This part carries the two rear swivel casters of a driverless pallet carrier and passes their load into the welded frame.

The datum is the carrier's centre line, at the level of the casters' top plates.
- Swivel axes: 220 mm either side of the centre line.
- Caster plates: 110 mm along the carrier, 135 mm across, with holes for M10 at 80 x 105 mm. Screws enter from below.
- Frame: two upright 6 mm webs, 222 to 228 mm from the centre line. Their level lower edges come down on the part, run from 61 mm ahead of the swivel axes to 3 mm behind them, and are cut to suit its height.
- A ledge behind the webs leaves 14 mm above the caster plates, screw ends included.
- Load: up to 4.0 kN a caster. The wheel's contact trails 30 mm from the swivel axis, in any direction.
- Indoors, dry. 200 a year.

The webs stand almost over the swivels, so most of the load goes straight up. What remains is a moment when a wheel trails sideways: 4.0 kN x (30 + 5) mm = 140 N m. Two separate pads would leave that to the thin webs. One piece, with a bar between the pads, lets the two sides hold each other. The bar is 50 x 10 mm, and even if it takes the whole moment it sees 140,000/833 = 168 MPa, which S235 bears.

The plate is 10 mm thick. That gives the M10 threads one diameter of engagement without nuts, which nobody could reach above the part, and stays under the ledge.

Each end has the outline of its caster plate, 110 x 135 mm. The outline and holes are laser cut from flat plate, with no folds. The threads are cut after welding, so that heat and spatter can't spoil them.

CAD program (build123d, mm):

```python
"""Caster beam."""

from functools import cache
from build123d import *

CASTER_Y = 220
CASTER_PLATE, CASTER_R, CASTER_SCREWS, PAD_T = (110, 135), 14, (80, 105), 10  # EN 12532 top plate
CASTER_BAR = (-35, 15)  # edges of the bar between the two pads, measured back from the swivels; x points ahead
SIDES = (-1, 1)


def grid(a, b):
    return [(i * a / 2, j * b / 2) for i in SIDES for j in (SIDES if b else (0,))]


def outline(*points):
    """A closed sketch through points; a third number rounds that corner."""
    if sum(a[0] * b[1] - b[0] * a[1] for a, b in zip(points, points[1:] + points[:1])) < 0:
        points = points[::-1]
    with BuildSketch() as sketch:
        Polygon(*[p[:2] for p in points], align=None)
        for p in points:
            if len(p) > 2 and p[2]:
                fillet(sketch.vertices().sort_by_distance((p[0], p[1], 0))[0], p[2])
    return sketch.sketch


@cache
def make_caster_beam():
    (x, y), (inner, outer) = (size / 2 for size in CASTER_PLATE), CASTER_BAR
    near, far = CASTER_Y - y, CASTER_Y + y
    pad = [(-inner, near, 6), (x, near, 10), (x, far, CASTER_R), (-x, far, CASTER_R), (-x, near, CASTER_R), (-outer, near, 10)]
    with BuildPart() as beam:
        extrude(outline(*pad, *[(a, -b, r) for a, b, r in pad[::-1]]), PAD_T)
        with GridLocations(0, 2 * CASTER_Y, 1, 2), Locations(*grid(*CASTER_SCREWS)):
            Hole(10 / 2)
    return beam.part


result = make_caster_beam()
```
